Each heavy caster of a 15 t cart turns on a slewing ring. Between the ring and the cart's rocker goes an adapter.

All positions are from the swivel axis.
- Ring, below: bore 342 mm, with 24 clearance holes for M12 x 65 bolts on a 368 mm circle, the first on the crosswise axis. The bolts come from below and pass through 44.5 mm of ring.
- The ring's outer half turns. Its screw heads reach in to a radius of 221 mm and must lift out upward.
- Rocker, above: four M20 threads, 150 mm apart across and 200 mm along. These bolts are turned from below, through the ring.
- At most 25 mm of height between ring and rocker.
- Worst load 124 kN with 42 kN m of tilt.
- 80 a year, greasy and gritty surroundings.

A slewing ring needs a flat, stiff seat or its balls bind, so this is thick S355 plate with a machined face. I cut a 410 mm disc from 25 mm plate and mill the ring's seat 3 deep, leaving a 341.9 spigot. The spigot centres the ring with 0.1 of play and relieves the bolts of side load. Seat and spigot are milled in one set-up, so they are square to each other.

Above the seat 22 mm of plate remains. The M12 bolts reach 65 - 44.5 = 20.5 into it, 1.7 diameters of thread. At a radius of 205, the edge stays 16 inside the outer ring's screw heads.

The four 22 mm holes for M20 lie 125 from the axis, well inside the ring's bore, where a socket reaches them from below. A 170 bore takes out about 4.5 kg. Four small holes hold the disc to the milling fixture.

The part in build123d (millimetres):

```python
"""Caster plate."""

from build123d import *

SIDES = (1, -1)  # right, left
CLEAR = {3: 3.4, 4: 4.5, 5: 5.5, 6: 6.6, 8: 9, 10: 11, 12: 13.5, 16: 17.5, 20: 22}  # ISO 273 medium
TOOLING_D = 6.6  # holes by which a wide piece is screwed to the fixture plate
SLEW_D = 342
SLEW_SEAT = 3
SLEW_PLAY = 0.1
SLEW_PCDS = (368, 460)
SLEW_BOLTS = 24
TOP_PLATE_T = 25
TOP_PLATE_D = 410
TOP_PLATE_BORE = 170
TOP_PLATE_BOLTS, TOP_PLATE_TOOLING = ([(a * x, b * y) for a in SIDES for b in SIDES] for x, y in ((75, 100), (120, 45)))
ON_FLOOR = (Align.CENTER, Align.CENTER, Align.MIN)
Z = Vector(0, 0, 1)


def rod(d, z0, z1, mode=Mode.ADD):
    with Locations((0, 0, min(z0, z1))):
        Cylinder(d / 2, abs(z1 - z0), align=ON_FLOOR, mode=mode)


def rims(piece, *circles):
    """The round edges about the axis, by (diameter, z)."""
    return [e for e in piece.edges().filter_by(GeomType.CIRCLE) if any(abs(2 * e.radius - d) < 0.25 and (e.arc_center - Z * z).length < 0.01 for d, z in circles)]


with BuildPart() as plate:
    rod(TOP_PLATE_D, SLEW_SEAT, TOP_PLATE_T)
    rod(SLEW_D - SLEW_PLAY, 0, SLEW_SEAT)
    Hole(TOP_PLATE_BORE / 2)
    chamfer(rims(plate, (SLEW_D, 0)), 0.5)
    with PolarLocations(SLEW_PCDS[0] / 2, SLEW_BOLTS):
        Hole(12 / 2)
    with Locations(*TOP_PLATE_BOLTS):
        Hole(CLEAR[20] / 2)
    with Locations(*TOP_PLATE_TOOLING):
        Hole(TOOLING_D / 2)

result = plate.part
```
